This part carries a battery string into a pressure tube and holds it there. Measure x from the aft cap's inner face, heights from the tube's axis.

- Load: four modules, 500 mm long and 25.5 kg each, centred at x = 290, 816, 1342 and 1868; a fuse unit, 90 mm and 2.5 kg, at 2190. They take M6 screws from below on the centre line, 25 mm in from each end.
- Module section: underside 96 mm below the axis and 76 mm wide, then 45-degree flanks to sides 190 mm apart. Leads plug in from above.
- Way in: a 216 mm bore, then two full-length runners at radius 107.1 mm, 22.5 degrees either side of the bottom.
- Aft end: a block on the cap, underside 96 mm below the axis, with M6 threads at x = 16, 8 mm either side of centre.
- Fore cap: x = 2304.

The tube is dry. Lifts reach 3 g. Yearly need: eight.

A folded channel follows the modules' flanks and stays open on top for the leads. It is 3 mm 5052-H32 sheet, laser-cut with all its holes and bent four times by 45 degrees at 3 mm inside radius.

The outside is half an octagon, 198 mm across flats. Its two lower corners lie exactly over the runners, so 104.5 kg, or 3.1 kN at 3 g, goes straight down into them and the floor hardly bends. After bending, the corners stand at radius 106.7 mm: 0.4 mm inside the runners and 1.3 mm inside the entry bore.

The sides are 192 mm apart inside, 1 mm clear of a module each way, and rise 30 mm above the axis. The tray runs from x = 1 to 2290, which leaves 14 mm to the fore cap. Ten 6.6 mm holes take the modules and fuse unit, and two the block.

The model, in FreeCAD:

```python
"""Battery tray."""

import math
import FreeCAD as App
import Part
from FreeCAD import Vector

TRAY_T, TRAY_BEND, TRAY_START, TRAY_L, TRAY_FLAT, TRAY_TOP = 3, 3, 1, 2290, 99, 30
BLOCK = 30
BLOCK_FOOT_Y = 8
MODULE_L, MODULE_X, FUSE_L, FUSE_X = 500, [290 + 526 * k for k in range(4)], 90, 2190
FOOT_INSET = 25
CLEAR = 6.6  # M6


def feet(x, length):
    return [x - length / 2 + FOOT_INSET, x + length / 2 - FOOT_INSET]


BLOCK_FEET = [(BLOCK / 2 + TRAY_START, s * BLOCK_FOOT_Y) for s in (1, -1)]
TRAY_FEET = [(x, 0) for m, length in [(FUSE_X, FUSE_L), *((m, MODULE_L) for m in MODULE_X)] for x in feet(m, length)]


def half_octagon(flat, corner):
    """A solid bar along x with a half octagon below, its corners rounded."""
    side = flat * math.tan(math.radians(22.5))
    points = [(-side, -flat), (side, -flat), (flat, -side), (flat, TRAY_TOP), (-flat, TRAY_TOP), (-flat, -side)]
    wire = Part.makePolygon([Vector(TRAY_START, y, z) for y, z in points + points[:1]])
    bar = Part.Face(wire).extrude(Vector(TRAY_L - TRAY_START, 0, 0))
    bends = [e for e in bar.Edges if e.BoundBox.XLength > 1 and e.CenterOfMass.z < 0]
    return bar.makeFillet(corner, bends)


# A folded channel
tray = half_octagon(TRAY_FLAT, TRAY_BEND + TRAY_T).cut(half_octagon(TRAY_FLAT - TRAY_T, TRAY_BEND))

holes = [Part.makeCylinder(CLEAR / 2, TRAY_T + 2, Vector(x, y, -TRAY_FLAT - 1)) for x, y in BLOCK_FEET + TRAY_FEET]

result = tray.cut(holes)
Part.show(result)
```
